- What it does: closes the bay beside a leg boss, under a shaking table of welded aluminium, and helps carry the legs' force into the shell.
- Datum: axis of an inner tube (170 diameter) at the deck's underside.
- Boss: 450 diameter at (607.5, -324.8). Rim post: 110 diameter at (25, -431.3).
- Upright plates, all 20 thick, join the three.
- Underside: 296.5 below the deck at the tube's axis; 96.5 at the post's axis and at the boss's rim nearest the tube. The wall between boss and post reaches from the deck to 104.5 below it.
- Load: allow 10 kN alternating across the boss edge at 9 g, for millions of cycles.
- Two mirrored bays a table; 40 plates a year.

Fatigue at the seams decides this plate. Between the upright plates it meets the boss along an arc of about 130 mm. At 20 mm thick that gives 10 kN / (130 x 20) = 4 MPa, low enough for welded aluminium. That counts on the full thickness: the edges must be bevelled on the face that will lie outside, and welded through from there. The bevels aren't drawn. It is 6061-T6, laser-cut.

The bay's outer wall could be met at one level only with a fold in the plate, and a fold near the boss would bend at every stroke. So the plate stays flat and runs on uphill until it reaches the wall. It meets that about 50 mm higher at the boss than at the post, and still ends some 20 mm under the deck.

The slope is 27°. The square-cut edges stand back from the upright plates by what the slope needs, and the notches round tube, boss and post are ellipses with a small gap. Being flat, the same blank turned over fits the mirrored bay. The bevels make it left or right: half the blanks get them on one face, half on the other.

The model, in CadQuery:

```python
"""Side cheek, lying flat: x runs uphill, and z points up, square to the plate.

The origin is at mid-thickness, square above the point where the tube's axis meets the underside.
The places below are measured from the table's middle, and the heights from the floor; the deck's underside is at 1269.5.
"""

import math
import cadquery as cq

UP_R = 795
POST_D = 110
KEEL_D = 170
KEEL_R = 420
BOSS_D = 450
RIM_Y, SIDE_POST_X = 795, -185
RIB_T = 20
BOSS_PLATE_T, CHEEK_T = 20, 20
SKIN_LOW, SKIN_HIGH = 973, 1173  # undersides
NOTCH_GAP = 0.3  # between a skin and a post
Z = cq.Vector(0, 0, 1)


def turned(angle, out):
    """A point that lies out along the given direction."""
    return cq.Vector(out * math.cos(math.radians(angle)), out * math.sin(math.radians(angle)), 0)


keel = turned(-120, KEEL_R)
post = cq.Vector(SIDE_POST_X, -RIM_Y, 0)
boss = turned(-60, UP_R)
plan = [keel, post, boss]
diameters = [KEEL_D, POST_D, BOSS_D]
webs = [RIB_T, BOSS_PLATE_T, BOSS_PLATE_T]  # the thickness of what each edge meets

# One flat plate, with no kink: it runs on uphill until it meets the wall.
low = keel + Z * SKIN_LOW
rim = boss + (keel - boss).normalized() * (BOSS_D / 2) + Z * SKIN_HIGH
normal = (post + Z * SKIN_HIGH - low).cross(rim - low).normalized()
plane = cq.Plane(origin=low + normal * (CHEEK_T / 2), xDir=Z - normal * normal.z, normal=normal)


def on_plate(p):
    """Where the upright line through p meets the plate's middle, in the plate's own x and y."""
    local = plane.toLocalCoords(p + Z * ((plane.origin - p).dot(normal) / normal.z))
    return local.x, local.y


inward = [Z.cross(plan[(k + 1) % 3] - plan[k]).normalized() for k in range(3)]
inset = [web / 2 + abs(normal.dot(n)) * CHEEK_T / 2 for web, n in zip(webs, inward)]
corners = []
for k in range(3):
    n1, n2 = inward[k], inward[k - 1]
    shift = (n2.cross(Z) * inset[k] + Z.cross(n1) * inset[k - 1]) * (1 / n1.cross(n2).z)
    corners.append(on_plate(plan[k] + shift))

lean = math.sqrt(1 - normal.z ** 2) * CHEEK_T / 2
blank = cq.Sketch().polygon([*corners, corners[0]])
for centre, diameter in zip(plan, diameters):
    radius = diameter / 2 + NOTCH_GAP + lean / 4
    blank = blank.push([on_plate(centre)]).ellipse((radius + lean) / normal.z, radius, mode="s").reset()

result = cq.Workplane("XY").placeSketch(blank).extrude(CHEEK_T / 2, both=True)
```
